- Joins a foot pump to a pulling ram. It draws oil from the tank, feeds the ram at 14.3 MPa, holds it, returns it when a hand screw is opened, and relieves it at 18 MPa.
- Datum: ram axis on the front face; x sideways, y back, z up (mm).
- Ram: a 15.8 rod passes through. The cylinder (M34 × 1.5) seats at y = 28, from the rear.
- Tank: a 47.6 tube round the cylinder, on a 48 gasket at the rear.
- Pump barrel: M20 × 1.5, upright at x = 48, y = 28, seat at z = 18.
- Pedal link: 9.5 thick, on an 8 pin at x = 48, y = −2, z = 43; pulls up with 5.7 kN at worst.
- A 50.8 wide steel plate in front takes the ram's thrust.
- Nothing below z = −35. Floors slope 2%.
- 3,000 a year.

One ductile iron casting combines the body, the link's lug and a boss for the release screw, which would waste much metal if cut from solid. It is drafted 1° both ways from a parting in the front face. The plate's seat, the rear face and the lug's slot are milled.

The ram's oil presses the block against the plate, so four M6 screws have only the pump's smaller forces to hold.

All passages are straight drillings. Three have their mouths shut with M6 taper plugs, and two valve bores with M10 screw plugs. The valve balls lie on the edges of drilled ports, which are coined to make seats. The relief valve's bore comes from below, and the release screw's 8 mm bore is reamed from the side.

The pump has its own suction port at z = −17.3, which is 7.3 mm below the return port, so that it stays in oil on a sloping floor.

The lug is 22 mm wide with a 10 mm slot. Beside the pin hole its two cheeks bear 5,700 / 95 = 60 MPa.

CAD program (CadQuery, mm):

```python
"""Valve block."""

import cadquery as cq
from math import radians, sqrt, tan

DRAFT = 1
BLOCK_LEFT, BLOCK_RIGHT, BLOCK_BOTTOM, BLOCK_TOP, BLOCK_L = -28, 68, -30, 34, 46
BOSS_X, BOSS_H, CAST_SKIN, PAD_X = 80, 22, 2, 31
PUMP_X, PUMP_Y = 48, 28
LUG_W, LUG_R, LUG_H, LUG_Z, LUG_SLOT = 22, 8, 28, 43, 10
GALLERY_Y, PRESSURE_Z, RETURN_Z, PORT_D = 16, 8, -10, 3.5
RAM_PORT_X, TANK_PORT_X, RELIEF_X, DRAIN_X = 8.3, 17.3, 30, 57.5
SUCTION_X, SUCTION_Z = 10, -17.3  # the pump draws from low in the tank, where oil still stands with the ram's rod fully out
RAM_FLOOR, PUMP_FLOOR, RECESS_D, RECESS_H = 28, 18, 48, 3
RELEASE_SEAT, RELIEF_APEX, RELIEF_FACE = 54, 4, -28
VALVE_BORE, RELIEF_PORT, RELEASE_BORE, RELEASE_THREAD, RELEASE_LEAD, SPOT_D = 7, 2.8, 8, 13, 30, 15.875
ROD_GROOVE_D, ROD_GROOVE_W, ROD_GROOVE_Y = 20, 3.4, 8
WIPER_D, WIPER_T = 22.225, 3.175  # recess for a 5/8 x 7/8 x 1/8 in rod wiper, which the pump plate keeps in
MOUNT_X = 17
MOUNT_Z = 19
MOUNTS = [(x, z) for z in (-MOUNT_Z, MOUNT_Z) for x in (-MOUNT_X, MOUNT_X)]
CHECK_BALL, SMALL_BALL = 6, 5
PLUG_D = 10
PLUG_L = 8
PLUG_WASHER = 1
BUNG_L = 6
VALVE_SPRING = dict(wire=0.3, outer=5, turns=8, free=13, fitted=11.1)  # 0.2 N on the ball: opens at 0.2 bar
RELIEF_SPRING = dict(wire=1.4, outer=7, turns=5, free=16.2, fitted=13.7)  # 111 N on the ball before it is set
ADJUSTER_TRAVEL = 1.5  # full thread beyond the adjuster, which is turned in until the valve opens at 18 MPa
ROD_BORE = 15.875
CYLINDER_THREAD = 34
BARREL_THREAD = 20
BARREL_WASHER = 1.5
PIN_HOLE = 8.1
TIP_L = 5
LAND_L = 4.4
BALL_SINK = 0.5
RELEASE_TURNS = 2
STOP_D = 2
STOP_L = 14
STOP_OFF = 3.9
X, Y, Z = cq.Vector(1, 0, 0), cq.Vector(0, 1, 0), cq.Vector(0, 0, 1)
POINT = tan(radians(31)) / 2  # a drill point's length, in diameters


class Drilling:
    def __init__(self, at, along, d, depth, tap=0, pitch=0, tap_depth=0, flat=False):
        self.at, self.along, self.d, self.depth = cq.Vector(*at), along, d, depth
        self.tap, self.pitch, self.tap_depth, self.flat = tap, pitch, tap_depth, flat


def drill(body, *holes):
    for h in holes:
        tool = cq.Workplane(obj=cq.Solid.makeCylinder(h.d / 2, h.depth, h.at, h.along))
        if not h.flat:
            tool = tool.union(cq.Workplane(obj=cq.Solid.makeCone(h.d / 2, 0, h.d * POINT, h.at + h.along * h.depth, h.along)))
        if h.tap:
            tool = tool.union(cq.Workplane(obj=cq.Solid.makeCylinder(h.tap / 2, h.tap_depth, h.at, h.along)))
        body = body.cut(tool)
    return body


def nested(ball, hole):
    """How far a ball's centre stands off the round edge that it lies in."""
    return sqrt(ball**2 - hole**2) / 2


def seat_depth(edge, bore):
    """A chamber's full depth, for its drill point to meet the port at this depth."""
    return edge - (bore - PORT_D) * POINT


CHECK_OFF = nested(CHECK_BALL, PORT_D)
CHECK_SINK = nested(CHECK_BALL, VALVE_SPRING["outer"] - 2 * VALVE_SPRING["wire"])
OUTLET_SEAT = PLUG_L - PLUG_WASHER + VALVE_SPRING["fitted"] + CHECK_SINK + CHECK_OFF
INLET_SEAT = PUMP_FLOOR + BARREL_WASHER - VALVE_SPRING["fitted"] - CHECK_SINK - CHECK_OFF
RELIEF_BALL_Z = RELIEF_APEX - RELIEF_PORT * POINT - nested(SMALL_BALL, RELIEF_PORT)
ADJUSTER_Z = RELIEF_BALL_Z - nested(SMALL_BALL, RELIEF_SPRING["outer"] - 2 * RELIEF_SPRING["wire"]) - RELIEF_SPRING["fitted"]
BACK, TOP, FRONT = (0, BLOCK_L, 0), (PUMP_X, PUMP_Y, BLOCK_TOP), (PUMP_X, 0, PRESSURE_Z)
RELEASE, RELIEF = (BOSS_X, GALLERY_Y, PRESSURE_Z), (RELIEF_X, GALLERY_Y, RELIEF_FACE)
SCREW_X = RELEASE_SEAT + nested(SMALL_BALL, PORT_D) - BALL_SINK
STOP_X, STOP_Y, STOP_Z = SCREW_X + TIP_L + LAND_L + RELEASE_TURNS + STOP_D / 2, GALLERY_Y - STOP_L / 2, PRESSURE_Z + STOP_OFF
CYLINDER_SEAT = Drilling(BACK, -Y, 32.5, BLOCK_L - RAM_FLOOR, CYLINDER_THREAD, 1.5, BLOCK_L - RAM_FLOOR - 2.5, True)
BARREL_SEAT = Drilling(TOP, -Z, 18.5, BLOCK_TOP - PUMP_FLOOR, BARREL_THREAD, 1.5, BLOCK_TOP - PUMP_FLOOR - 2.5, True)
RELEASE_LEAD_L = (9 - RELEASE_BORE) / 2 / tan(radians(RELEASE_LEAD))
ROD_GUIDE = Drilling(BACK, -Y, ROD_BORE, BLOCK_L + 2)
RELEASE_CHAMBER = Drilling(RELEASE, -X, RELEASE_BORE, seat_depth(BOSS_X - RELEASE_SEAT, RELEASE_BORE))
RETURNS = [
    Drilling((BLOCK_RIGHT, GALLERY_Y, RETURN_Z), -X, 4.2, BLOCK_RIGHT - TANK_PORT_X),  # return gallery
    Drilling((BLOCK_RIGHT, PUMP_Y, SUCTION_Z), -X, 5, BLOCK_RIGHT - SUCTION_X),  # suction gallery
    Drilling((DRAIN_X, GALLERY_Y, BLOCK_BOTTOM), Z, 4.2, PRESSURE_Z - BLOCK_BOTTOM)]  # release drain
BUNGS = [Drilling(h.at.toTuple(), h.along, 5, BUNG_L + 4, 6, 1, BUNG_L + 2.2) for h in RETURNS]  # a taper plug shuts each mouth
GALLERIES = BUNGS + RETURNS + [
    Drilling(TOP, -Z, VALVE_BORE, seat_depth(BLOCK_TOP - INLET_SEAT, VALVE_BORE)),  # inlet valve
    Drilling((PUMP_X, PUMP_Y, PUMP_FLOOR), -Z, PORT_D, PUMP_FLOOR - SUCTION_Z),
    Drilling(FRONT, Y, VALVE_BORE, seat_depth(OUTLET_SEAT, VALVE_BORE)),  # outlet valve
    Drilling(FRONT, Y, PORT_D, PUMP_Y),
    Drilling(FRONT, Y, 9, PLUG_L + 2.5, PLUG_D, 1, PLUG_L + 1),
    Drilling((STOP_X, -CAST_SKIN, STOP_Z), Y, STOP_D + 1, STOP_Y + CAST_SKIN - 1),  # stop pin
    Drilling((STOP_X, BLOCK_L, STOP_Z), -Y, STOP_D + 1, BLOCK_L - STOP_Y - STOP_L - 1),  # for a punch to drive it out
    Drilling((STOP_X, STOP_Y - 1, STOP_Z), Y, STOP_D, STOP_L + 2),
    RELEASE_CHAMBER,
    Drilling((RELEASE_SEAT + 2, GALLERY_Y, PRESSURE_Z), -X, PORT_D, RELEASE_SEAT + 2 - RAM_PORT_X),  # pressure gallery
    Drilling(RELEASE, -X, 9, RELEASE_THREAD, PLUG_D, 1, RELEASE_THREAD - 1.5),
    Drilling(RELIEF, Z, 9, RELIEF_APEX - 9 * POINT - RELIEF_FACE, PLUG_D, 1, ADJUSTER_Z + ADJUSTER_TRAVEL + 1.5 - RELIEF_FACE),  # overload valve
    Drilling((RELIEF_X, GALLERY_Y, RELIEF_BALL_Z), Z, RELIEF_PORT, PRESSURE_Z - RELIEF_BALL_Z),
    Drilling((RAM_PORT_X, RAM_FLOOR, PRESSURE_Z), -Y, PORT_D, RAM_FLOOR - GALLERY_Y),
    Drilling((TANK_PORT_X, BLOCK_L - RECESS_H, RETURN_Z), -Y, PORT_D, BLOCK_L - RECESS_H - GALLERY_Y),
    Drilling((SUCTION_X, BLOCK_L - RECESS_H, SUCTION_Z), -Y, PORT_D, BLOCK_L - RECESS_H - PUMP_Y),  # suction port
    Drilling((PUMP_X + LUG_W / 2, -CAST_SKIN, LUG_Z), -X, PIN_HOLE, LUG_W + 1),
    *[Drilling((x, 0, z), Y, 5, 15, 6, 1, 12.5) for x, z in MOUNTS]]


def outline(y, inset):
    """The block and its boss in section at y, drawn in by the draft; the corners keep their centres."""
    left, right, boss = BLOCK_LEFT + inset, BLOCK_RIGHT - inset, BOSS_X - inset
    bottom, top = BLOCK_BOTTOM + inset, BLOCK_TOP - inset
    boss_low, boss_high = PRESSURE_Z - BOSS_H / 2, PRESSURE_Z + BOSS_H / 2
    return (
        cq.Workplane("XZ", origin=(0, y, 0))
        .moveTo(BLOCK_LEFT + 6, bottom)
        .lineTo(BLOCK_RIGHT - 6, bottom)
        .tangentArcPoint((right, BLOCK_BOTTOM + 6), relative=False)
        .lineTo(right, boss_low - 3)
        .tangentArcPoint((BLOCK_RIGHT + 3, boss_low + inset), relative=False)
        .lineTo(BOSS_X - 4, boss_low + inset)
        .tangentArcPoint((boss, boss_low + 4), relative=False)
        .lineTo(boss, boss_high - 4)
        .tangentArcPoint((BOSS_X - 4, boss_high - inset), relative=False)
        .lineTo(BLOCK_RIGHT + 3, boss_high - inset)
        .tangentArcPoint((right, boss_high + 3), relative=False)
        .lineTo(right, BLOCK_TOP - 6)
        .tangentArcPoint((BLOCK_RIGHT - 6, top), relative=False)
        .lineTo(BLOCK_LEFT + 6, top)
        .tangentArcPoint((left, BLOCK_TOP - 6), relative=False)
        .lineTo(left, BLOCK_BOTTOM + 6)
        .tangentArcPoint((BLOCK_LEFT + 6, bottom), relative=False)
        .close()
        .val()
    )


def block_casting(stock=0):
    """Drafted both ways from the parting, which lies in the front face."""
    slope = tan(radians(DRAFT))
    half_lug = (
        cq.Workplane("XZ", origin=(PUMP_X, -CAST_SKIN, LUG_Z + LUG_R - LUG_H / 2))
        .rect(LUG_W, LUG_H)
        .workplane(offset=LUG_R)
        .rect(LUG_W - 2 * LUG_R * slope, LUG_H - 2 * LUG_R * slope)
        .loft(ruled=True)
    )
    lug = half_lug.union(half_lug.mirror("XZ", (0, -CAST_SKIN, 0)))
    lug = lug.edges("|X").edges("<Y or >Y").fillet(LUG_R - 1)

    back = BLOCK_L + stock
    body = cq.Solid.makeLoft([outline(-CAST_SKIN, 0), outline(back, (back + CAST_SKIN) * slope)], True)
    casting = lug.union(cq.Workplane(obj=body))
    lug_root = cq.selectors.BoxSelector((PUMP_X - 1, 1, BLOCK_TOP - 1), (PUMP_X + 1, LUG_R, BLOCK_TOP + 1))
    return casting.edges(lug_root).fillet(2)


# seat for the pump plate
pad = cq.Workplane("XY", origin=(PAD_X - 50, -CAST_SKIN, 0)).box(100, 2 * CAST_SKIN, 100)
# slot for the link
slot = cq.Workplane("XY", origin=(PUMP_X, 0, BLOCK_TOP)).box(LUG_SLOT, 3 * LUG_R, LUG_H, centered=(True, True, False))

block = block_casting().cut(pad).cut(slot)
block = drill(
    block,
    Drilling(BACK, -Y, RECESS_D, RECESS_H, flat=True),
    Drilling(FRONT, -Y, SPOT_D, 2 * CAST_SKIN, flat=True), Drilling(RELIEF, -Z, SPOT_D, 2 * CAST_SKIN, flat=True),
    Drilling((0, ROD_GROOVE_Y, 0), Y, ROD_GROOVE_D, ROD_GROOVE_W, flat=True), Drilling((0, 0, 0), Y, WIPER_D, WIPER_T, flat=True),
    CYLINDER_SEAT, BARREL_SEAT, ROD_GUIDE, *GALLERIES)

# lead-in for the release seal
lead_in = cq.Solid.makeCone(
    9 / 2, RELEASE_BORE / 2, RELEASE_LEAD_L, cq.Vector(BOSS_X - RELEASE_THREAD, GALLERY_Y, PRESSURE_Z), -X)
block = block.cut(cq.Workplane(obj=lead_in))

result = block
```
